Six AA cells in series power a small robot. This contact ends the chain at either pole, and a lead or fuse is soldered to it above the deck. Datum: the cell's axis and the inner face of the bay's end wall, in mm.

- It lies against the wall and meets either a 5.1 mm plus pip or a soldered spring, 6.8 across, pressing with 5 N.
- The deck's top is 10 above the axis. A slot 4.2 wide runs up through it along the wall, which is 1.8 thick.
- Two ribs come down to 4 above the axis, with 4.8 between them.
- The next contact begins 13 to one side.
- It goes in from below and must stay put without screws.
- 0.45 A in use; up to 9 A until a fuse trips.

A flat contact with one bend is a stamping. I use 0.3 mm brass, which conducts, solders and folds well, with nickel against tarnish.

The plate is 10 mm wide and reaches from 5 mm below the axis to 4 mm above it. That covers the spring's 6.8 mm and stays 8 mm from the next contact. Its top edge stops against the ribs, which sets its height.

A tab 4 mm wide runs up between the ribs and through the slot. Once the contact is in, the tab is folded outward over the deck, with an inside radius of 0.3 mm. The ribs and the fold then hold the contact both ways. The folded tab reaches 5 mm from the wall's inner face, so about 3 mm stands free of the plastic for soldering.

The part in CadQuery (millimetres):

```python
"""End contact."""

import cadquery as cq

DECK_Z = 48.5
CELL_Z = 38.5
STRIP_T, STRIP_R, PLATE_W, PLATE_DROP, PLATE_TOP, TAB_W, TAB_L = 0.3, 0.3, 10, 5, 4, 4, 5
TAB_Z = DECK_Z - CELL_Z
width = PLATE_W

r, t = STRIP_R, STRIP_T
top = TAB_Z + r / 2 + t

plate = (
    cq.Workplane("YZ")
    .center(0, (PLATE_TOP - PLATE_DROP) / 2)
    .rect(width, PLATE_TOP + PLATE_DROP)
    .extrude(-t)
    .edges("|X")
    .fillet(1)
)

tab = (
    cq.Workplane("XZ")
    .polyline([
        (-t, PLATE_TOP),
        (-t, top),
        (TAB_L, top),
        (TAB_L, top - t),
        (0, top - t),
        (0, PLATE_TOP),
    ])
    .close()
    .extrude(TAB_W / 2, both=True)
    .edges(cq.selectors.NearestToPointSelector((0, 0, top - t)))
    .fillet(r)
    .edges(cq.selectors.NearestToPointSelector((-t, 0, top)))
    .fillet(r + t)
)

result = plate.union(tab, clean=True)
```
